A contactor's fixed magnet sits on its coil former under a screwed cover. Moulding tolerances leave it loose, and it would hum and knock at each closing. A small piece between cover and magnet must hold both down without rattle.

- Datum: the magnet's flat back face. The cover's inner face is 0.5 mm above it, and a recess in the cover has its floor 2.0 mm above it.
- The recess is 17.7 × 3.7 mm, widened over its middle 11 mm to 6 mm.
- The piece must stay in the cover while this is turned over and fitted.
- It must keep its spring for years beside a warm coil, at up to 100 °C.
- It must not need a fixed way up.
- 4,000 a year.

Lasting spring at 100 °C points to silicone rubber, which takes less permanent set when hot than common rubbers. A flat strip is enough, so it is cut from sheet with a steel-rule die. Warm silicone can give off vapour that the arcs turn to insulating silica on the contactor's contacts, so the sheet must be a post-cured, low-volatile grade.

The sheet is 2.5 mm thick in a 2.0 mm space. That 0.5 mm squeeze, 20%, presses magnet and former down and still leaves some preload when the mouldings vary by a few tenths.

The strip is 18 × 4 mm, 0.3 mm larger each way than the narrow ends of the recess. The ends grip it, so it stays in the cover during assembly without glue.

Rubber changes shape but hardly changes volume, so the squeezed strip needs somewhere to go. Its middle bulges into the 6 mm wide part of the recess and the 0.5 mm gap below the cover. The corners are rounded to 1 mm, and both faces are alike.

CAD program (build123d, mm):

```python
"""Magnet cushion. Pressed into the coil cover, it holds magnet and bobbin down."""

from build123d import *

CENTRE = [(0, 0)]
DRAFT = 1
CUSHION = (18, 4)
CUSHION_T = 2.5


def drafted(sketch, z0, z1, at=CENTRE, draft=DRAFT, mode=Mode.ADD):
    """Extrudes a sketch from z0 to z1, narrowing by the draft, at each place."""
    solid = Solid.extrude(sketch.face(), (0, 0, z1 - z0))
    if draft:
        sides = solid.faces().sort_by(Axis.Z)[1:-1]
        solid = solid.draft(sides, Plane.XY if z1 > z0 else Plane.YX, draft)
    with Locations(*at):
        add(Pos(0, 0, z0) * solid, mode=mode)


def slab(w, h, z0, z1, at=CENTRE, r=0, draft=DRAFT, mode=Mode.ADD):
    with BuildSketch() as plan:
        RectangleRounded(w, h, r) if r else Rectangle(w, h)
    drafted(plan.sketch, z0, z1, at, draft, mode)


with BuildPart() as part:
    slab(*CUSHION, 0, CUSHION_T, r=1, draft=0)

result = part.part
```
